The first stage of a vane vacuum pump draws its oil through this metering piece, which screws into an M10 x 1 hole, threaded 12 mm deep, in a deck that lies under 51 mm of oil. Below the thread the hole is 9 mm wide and holds an 8 mm steel ball on a spring that yields at 0.12 bar; the ball must shut against the piece whenever the pump stands vented, and on top goes a strainer with 0.15 mm gauze and an M8 x 1 thread 5 mm long. With 1 bar driving oil of grade 68, the flow should be about 20 mL/min at 40 °C and no more than 60 at 70 °C, for 600 pumps a year.

Flow and shut-off meet in one small turned part. I make it from 13 mm hexagon brass, which cuts cleanly at small bores and gives a spanner its grip. The hexagon's shoulder stops on the deck above a 10 mm long threaded foot.

The metering bore is 0.35 mm. The spring leaves 0.88 bar to drive the oil through it, and at 40 °C the oil has 0.000068 x 870 = 0.0592 Pa s. At 3.8 m/s the bore's length takes 32 x 0.0592 x 0.00125 x 3.8 / 0.00035² = 73 500 Pa and its ends about 2.3 x 870 / 2 x 3.8² = 14 400 Pa, together 0.88 bar. So it is estimated to pass 3.8 x 0.0962 x 60 = 22 mL/min at 40 °C, and 41 at 70 °C, still to be tested. A 0.4 mm bore would by the same sum pass 33 mL/min at 40 °C, over half too much. A 2.5 mm hole from above leaves only about 1.25 mm to be drilled that fine. The strainer's 0.15 mm gauze stops grains that could plug it, and its thread enters a socket tapped 7 mm deep.

The foot ends in a 60° cone with a 7.4 mm mouth. The ball touches it on a circle of 8 x cos 30° = 6.9 mm, inside the mouth's edge. In the vented pump the oil presses on the ball with only 870 x 9.81 x 0.061 = 521 Pa, or 0.005 bar, so the spring keeps the ball shut.

The model, in FreeCAD:

```python
"""Fine oil jet."""

import math
import FreeCAD as App
import Part
from FreeCAD import Vector

M8_FINE = (8, 1)
M10_FINE = (10, 1)
CORE = {M8_FINE: 7}  # tap drills
DRILL_POINT = 118
FINE_JET_D = 0.35
JET_AF, JET_HEAD, JET_SOCKET, JET_BORE, JET_BORE_L = 13, 11, 7, 2.5, 13
BALLAST_THREAD = 10
BALL_SEAT_D = 7.4
BALL_SEAT_APEX = BALL_SEAT_D / 2 / math.tan(math.radians(30))  # a 60 degree cone


def turned(*points):
    """A turned piece from its (radius, z) corners."""
    corners = [Vector(r, 0, z) for r, z in points]
    face = Part.Face(Part.makePolygon(corners + corners[:1]))
    return face.revolve(Vector(0, 0, 0), Vector(0, 0, 1), 360)


def blind(z, d, depth):
    """A hole down from z that ends in the drill's point."""
    tip = depth + d / 2 / math.tan(math.radians(DRILL_POINT / 2))
    return turned((0, z), (d / 2, z), (d / 2, z - depth), (0, z - tip))


def tap(z, size, depth):
    """Blind tapped hole, drilled three pitches deeper."""
    d, pitch = size
    thread = Part.makeCylinder(d / 2, depth, Vector(0, 0, z - depth))
    return thread.fuse(blind(z, CORE[size], depth + 3 * pitch))


def relief(size):
    """Diameter and width of the groove that a male thread runs out into."""
    d, pitch = size
    return round(d - 1.4 * pitch, 1), math.ceil(1.6 * pitch)


def stud(size, tip, shoulder):
    """Corners of a male thread, from its chamfered tip over the relief to the shoulder."""
    r, (neck, width) = size[0] / 2, relief(size)
    return [(neck / 2, tip), (r, tip + r - neck / 2), (r, shoulder - width), (neck / 2, shoulder - width), (neck / 2, shoulder)]


def hexagon_corner(af, z, inward):
    """The 30 degree cone that takes a hexagon's corners off at one face."""
    return [(0.48 * af, z), (0.6 * af, z + inward * 0.07 * af)]


def hexagon(af, z, h):
    r = af / 2 / math.cos(math.radians(30))
    corners = [Vector(r * math.cos(math.radians(a)), r * math.sin(math.radians(a)), z) for a in range(0, 360, 60)]
    prism = Part.Face(Part.makePolygon(corners + corners[:1])).extrude(Vector(0, 0, h))
    return prism.common(turned((0, z), *hexagon_corner(af, z, 1), *hexagon_corner(af, z + h, -1)[::-1], (0, z + h)))


def ball_seat():
    """Corners of the jet's threaded foot, from the apex of the ball's cone to the shoulder; z = 0 is the foot's lower end, and the deck lies at z = 10."""
    return [(0, BALL_SEAT_APEX), (BALL_SEAT_D / 2, 0), *stud(M10_FINE, 0, BALLAST_THREAD)]


orifice = FINE_JET_D

top = BALLAST_THREAD + JET_HEAD
jet = hexagon(JET_AF, BALLAST_THREAD, JET_HEAD)
jet = jet.fuse(turned(*ball_seat(), (0, BALLAST_THREAD))).removeSplitter()
jet = jet.cut(Part.makeCylinder(orifice / 2, top))
jet = jet.cut(tap(top, M8_FINE, JET_SOCKET))
jet = jet.cut(blind(top, JET_BORE, JET_BORE_L))

result = jet.removeSplitter()
Part.show(result)
```
